- Carries the drive between two nylon gears in the gearbox of a vacuum's brush roller.
- Turns on a fixed 2 mm steel pin. Depths run from the case's back; the case leaves 2.6 to 11.8.
- Driving pinion: 14 teeth, module 0.6, shift +0.3, 13.5 mm away, from 6.6 to 11.6. Beneath it, on the same axis, a 20 mm wheel turns from 2.8 to 6.6.
- Driven gear: 32 teeth, module 0.6, shift +0.3, 18.9 mm away, from 7.8 to 11.6.
- Tooth load 15 N at peak, at about 1,340 rpm.
- Grease, no dust.
- Annual quantity 100,000.

The two centre distances agree on one tooth count: 2 × 13.5/0.6 - 14 = 31 and 2 × 18.9/0.6 - 32 = 31. A shift of -0.3 offsets that of both neighbours.

Both neighbours are nylon, so this gear is acetal. Its teeth are loaded on both flanks in every turn. With 15 N on a 3.8 mm face and a form factor of 0.35, the root sees about 19 MPa each way, which leaves room for fatigue only if the roots are rounded, as that factor takes for granted. In a sharp corner cracks would start, since the acetal is bent both ways, so each tooth meets the root circle in a radius of 0.2 mm. The neighbours' tips stay 0.15 mm off the root circle, in the middle of a gap 0.76 mm wide, and clear it.

The toothed disc lies from 7.8 to 11.6, level with the driven gear and 1.2 mm above the wheel beneath the pinion. A slim hub, 5.2 mm across, runs down to 2.8 and keeps the gear upright on its pin. It passes that wheel's rim with 0.9 mm to spare. The disc is thinned to 2 mm between hub and rim, so that it shrinks evenly.

The part in CadQuery (millimetres):

```python
"""Idler gear."""

import math
import cadquery as cq

DRAFT = 0.6
PIN = 2
PRESSURE_ANGLE, SHIFT, BACKLASH = 20, 0.3, 0.08
ROLLER_STAGES = [(0.6, 12, 32), (0.6, 14, 31), (0.6, 31, 32)]
FACE, GEAR_LOW, GEAR_HIGH = 3.8, 2.8, 11.6  # tooth width, and the gears' ends above the case's back
ROOT_RADIUS = 0.2  # in the corners between the teeth, which are bent both ways


def polar(radius, angle):
    return radius * math.cos(math.radians(angle)), radius * math.sin(math.radians(angle))


def teeth(plane, module, count, shift):
    """Involute outline with a gap on -x."""
    alpha = math.radians(PRESSURE_ANGLE)
    involute = lambda a: math.tan(a) - a
    pitch = module * count / 2
    base, tip, root = pitch * math.cos(alpha), pitch + module * (1 + shift), pitch - module * (1.25 - shift)
    half = lambda r: math.degrees((math.pi / 2 + 2 * shift * math.tan(alpha) - BACKLASH) / count + involute(alpha) - involute(math.acos(min(base / r, 1))))
    step = 360 / count
    flank = (base + tip) / 2
    outline = plane
    for k in range(count):
        middle = k * step + 180 + step / 2
        at = lambda r, way: polar(r, middle + way * half(r))
        outline = outline.lineTo(*at(root, -1)) if k else outline.moveTo(*at(root, -1))
        outline = (
            outline.lineTo(*at(base, -1))
            .threePointArc(at(flank, -1), at(tip, -1))
            .lineTo(*at(tip, 1))
            .threePointArc(at(flank, 1), at(base, 1))
            .lineTo(*at(root, 1))
        )
    return outline.close()


module, _, count = ROLLER_STAGES[1]
root = module * (count / 2 - 1.25 - SHIFT)
rim = module * (count / 2 - 1.55) - 1.2

gear = teeth(cq.Workplane("XY", origin=(0, 0, GEAR_HIGH - FACE)), module, count, -SHIFT).extrude(FACE)
gear = (
    gear.edges("|Z")
    .filter(lambda e: math.hypot(e.Center().x, e.Center().y) < root + 0.1)
    .fillet(ROOT_RADIUS)
)

# Thins the wheel between hub and rim from both sides.
for side in (">Z", "<Z"):
    gear = gear.faces(side).workplane(origin=(0, 0, 0)).circle(rim).circle(3).cutBlind(-0.9)

hub = (
    cq.Workplane("XY", origin=(0, 0, GEAR_HIGH - FACE))
    .workplane(invert=True)
    .circle(5.2 / 2)
    .extrude(GEAR_HIGH - FACE - GEAR_LOW, taper=DRAFT)
)
gear = gear.union(hub).faces(">Z").workplane(origin=(0, 0, 0)).hole(PIN + 0.2)

result = gear
```
